Each rotor motor of a small quadcopter stands in an open tube, and this part shuts it in. Heights are in mm from the tube's foot.
- Tube: ø9.2, tapering to ø9.1 at its top, z 19.5.
- Three barbs on the tube at 60°, 180° and 300°: 2.4 wide, 0.5 proud in the middle with a flat outer face, flat underneath at z 16, sloping away to z 17.4.
- Three spokes leave the tube at 0°, 120° and 240°, with their backs at z 17.8. The first is 3.6 wide, the others 1.1.
- Motor can: ø7, top at z 22, with a ø1.9 boss 0.5 high and a ø0.8 turning shaft.
- Propeller: lowest point of its hub at z 23.3.
- The part steadies the can's head, lets warm air out and holds against 3 N upward in parcel shocks.
- It goes on by hand and must come off for a motor change.
- 800,000 a year.

The can's head stands 2.5 mm clear of its tube, so the cap surrounds it with a 7.1 mm bore and roofs it at z 22.1. The roof is 0.85 mm thick and ends 0.35 mm under the propeller's hub. A 3.6 mm hole clears the boss and shaft. Three vents 2.4 mm wide open over the spokes.

Three loops hang between the spokes and snap over the barbs. The barbs' faces are flat, so the loops are flat too, with their inner faces 4.7 mm from the axis and their legs 0.7 mm thick. The overlap is 0.4 mm all along, and each loop must spring that far. Its legs are free over 3.65 mm, from z 19.5 down to the sill, which strains them by 1.5 × 0.7 × 0.4 / 3.65² = 3.2%. Polypropylene bears 4% repeatedly. Round loops 0.85 mm thick would overlap the barbs' corners by 0.56 mm, and their curve would make the legs 1.36 mm deep in the direction of bending. At 1.5 × 1.36 × 0.56 / 3.65² = 8.6%, about twice what the material bears, they couldn't be trusted to hold again after a motor change. The cap's round wall lies 0.35 to 0.84 mm behind the flat legs, so the gap is filled solid from z 19.5 upward to join them to it.

Each loop takes 1 N in a shock. Its sill, 0.85 mm high and 0.7 mm thick over a 3 mm window, sees (1 × 3 / 8) / (0.7 × 0.85² / 6) = 4.4 MPa. The windows are open upward, so straight steel forms the catches and the injection mould needs no slides.

CAD program (CadQuery, mm):

```python
"""Motor cap. Shuts the motor in its pod; three loops snap over the pod's barbs."""

import math
import cadquery as cq

SLIM_WALL = 0.85
DRAFT = 0.7
MOTOR_D = 7
MOTOR_Z = 22
POD_D = 9.2
POD_TOP_Z = 19.5
POD_PART_Z = 16
BARB_PLAY = 0.15
LOOP_FOOT_Z, CAP_ROOF_Z = POD_PART_Z - BARB_PLAY - SLIM_WALL, MOTOR_Z + 0.1
LOOP_W, LOOP_WINDOW, LOOP_GAP, LOOP_TOP_Z, CAP_HOLE, CAP_VENT = 5, 3, 0.1, 21.6, 3.6, 2.4
LOOP_T = 0.7  # thin enough to spring over the barbs again and again


def tan(angle):
    return math.tan(math.radians(angle))


def block(x0, x1, width, root, end, draft=0.0):
    """A rib or pocket of these sizes at its free end, growing by the draft toward its root."""
    grow = 2 * abs(end - root) * tan(draft)
    return (
        cq.Workplane("XY", origin=((x0 + x1) / 2, 0, root))
        .rect(x1 - x0 + grow, width + grow)
        .workplane(offset=end - root)
        .rect(x1 - x0, width)
        .loft(ruled=True)
    )


def cap_loop():
    """Flat loop: its legs are free below the pod's top, and filled in to the cap's round wall above it."""
    inner, low, root = POD_D / 2 + LOOP_GAP, LOOP_FOOT_Z, MOTOR_D / 2 + 0.2
    side = [
        (inner, low),
        (inner + LOOP_T, low),
        (inner + LOOP_T - 0.1, LOOP_TOP_Z - 1),
        (root, LOOP_TOP_Z + 0.3),
        (root, POD_TOP_Z),
        (inner - 0.06, POD_TOP_Z),
    ]
    bar = cq.Workplane("XZ").polyline(side).close().extrude(LOOP_W, both=True)
    return bar.intersect(block(1, POD_D, LOOP_W, low, MOTOR_Z, DRAFT))


def cap_window():
    return block(POD_D / 2 - 0.6, POD_D, LOOP_WINDOW, MOTOR_Z + 2, POD_PART_Z - BARB_PLAY, DRAFT)


def cap_vent():
    return block(CAP_HOLE / 2 + 1, POD_D, CAP_VENT, MOTOR_Z + 2, MOTOR_Z - 1.2)


cap = (
    cq.Workplane("XZ")
    .polyline([
        (MOTOR_D / 2 + 0.05, POD_TOP_Z),
        (POD_D / 2, POD_TOP_Z),
        (POD_D / 2 - 0.05, CAP_ROOF_Z + SLIM_WALL),
        (CAP_HOLE / 2, CAP_ROOF_Z + SLIM_WALL),
        (CAP_HOLE / 2, CAP_ROOF_Z),
        (MOTOR_D / 2 + 0.03, CAP_ROOF_Z),
    ])
    .close()
    .revolve(360, (0, 0, 0), (0, 1, 0))
    .faces(">Z")
    .edges(cq.selectors.RadiusNthSelector(-1))
    .fillet(0.7)
)

loop = cap_loop().cut(cap_window())
for a in (60, 180, 300):
    cap = cap.union(loop.rotate((0, 0, 0), (0, 0, 1), a))
for a in (0, 120, 240):
    cap = cap.cut(cap_vent().rotate((0, 0, 0), (0, 0, 1), a))

result = cap
```
